Four Bowden sheaths, 4 mm thick, arch from a robot's right shoulder to its hand. When the arm moves they can slip into the gap between torso and arm. This guard keeps them out.

- It hangs under a flat bar, 38 mm wide, that runs front to back on top of the torso.
- The bar has two M4 threads, 6 mm deep and 24 mm apart, on a line 13.5 mm inboard of its centre line. They are reached from below.
- The arm turns below and outside. Stay within 50 mm outboard of the bar's centre line and 40 mm below its underside.
- The sheaths must slide off outward.
- Allow for a knock of 50 N at the outer edge.
- Two are made a year.

The sheaths need a slope to slide on, and the bar offers a flat face to screw to. One bend gives both, so the guard is a strip of 3 mm 5052, cut and bent once without tooling.

The strip is 44 mm wide, which holds both screws with 10 mm from each hole's centre to the side edge. The flat part lies under the bar and reaches 7 mm past its inner edge. From 2 mm outboard of the centre line the sheet falls at 39 degrees and ends 43 mm out and 35 mm down, inside the room left by the arm.

A knock of 50 N square to the slope acts about 63 mm from the line of the screws. Over 44 × 3 mm less two 4.5 mm holes that gives some 60 MPa, well below yield, so the guard springs back.

Two 4.5 mm holes take M4 × 8 screws, which reach 5 mm into the 6 mm bar and don't come through its top.

CAD program (build123d, mm):

```python
"""Shoulder eave. Slopes out over the right shoulder, and keeps the sheaths out of the gap there.

x = 0 is the bar's centre line, with +x inboard; y counts back from the bar's middle.
z = 0 is the lower face of the flat part, 3 mm below the bar's underside.
"""

from build123d import *

Z = Vector(0, 0, 1)
CUT = Mode.SUBTRACT
CLEAR = {1.6: 1.8, 2.5: 2.9, 3: 3.4, 4: 4.5, 5: 5.5, 6: 6.6}  # clearance holes; tapped holes are drawn at the thread's size


def grid(xs, ys, zs):
    return [(x, y, z) for x in xs for y in ys for z in zs]


def frame(origin, z, x=None):
    return Plane(origin, x_dir=x, z_dir=z).location


def outline(corners, plane=Plane.XY):
    """A sketch from corners (x, y) or (x, y, radius)."""
    with BuildSketch(plane) as sketch:
        with BuildLine():
            Polyline(*[c[:2] for c in corners], close=True)
        make_face()
        for x, y, radius in (c for c in corners if len(c) == 3):
            fillet(sketch.vertices().sort_by_distance((x, y, 0))[0], radius)
    return sketch.sketch


def slab(corners, low, high, mode=Mode.ADD, plane=Plane.XY):
    extrude(outline(corners, plane.offset(low)), amount=high - low, dir=plane.z_dir, mode=mode)


def bosses(d, points, way, length, mode=Mode.ADD):
    with Locations(*[frame(p, way) for p in points]):
        Cylinder(d / 2, length, align=(Align.CENTER, Align.CENTER, Align.MIN), mode=mode)


def holes(d, points, way, depth):
    bosses(d, points, way, depth, CUT)


def bent(line, t, low, high, plane):
    """Sheet of thickness t bent along a centre line, with an inside radius of 1.25 t."""
    points = [Vector(*p) for p in line]
    ways = [(b - a).normalized() for a, b in zip(points, points[1:])]
    faces = {1: [], -1: []}
    for p, before, after in zip(points, ways[:1] + ways, ways + ways[-1:]):
        mitre, turn = Z.cross(before + after) / (1 + before.dot(after)), before.cross(after).Z
        for side, corners in faces.items():
            q = p + mitre * side * t / 2
            corners.append((q.X, q.Y, (1.25 if turn * side > 0 else 2.25) * t) if abs(turn) > 1e-6 else (q.X, q.Y))
    slab(faces[1] + faces[-1][::-1], low, high, plane=plane)


EAVE_T, EAVE_KNEE, EAVE_END = 3, 2, (42, -31)
EAVE_Y, EAVE_SCREWS = (70, 114), grid([13.5], (80, 104), [0])  # under the right shoulder bar, behind the raised arm

with BuildPart() as eave:
    bent([(26, EAVE_T / 2), (-EAVE_KNEE, EAVE_T / 2), (-EAVE_END[0], EAVE_END[1])], EAVE_T, -EAVE_Y[1], -EAVE_Y[0], Plane.XZ)
    holes(CLEAR[4], EAVE_SCREWS, Z, EAVE_T)

result = eave.part
```
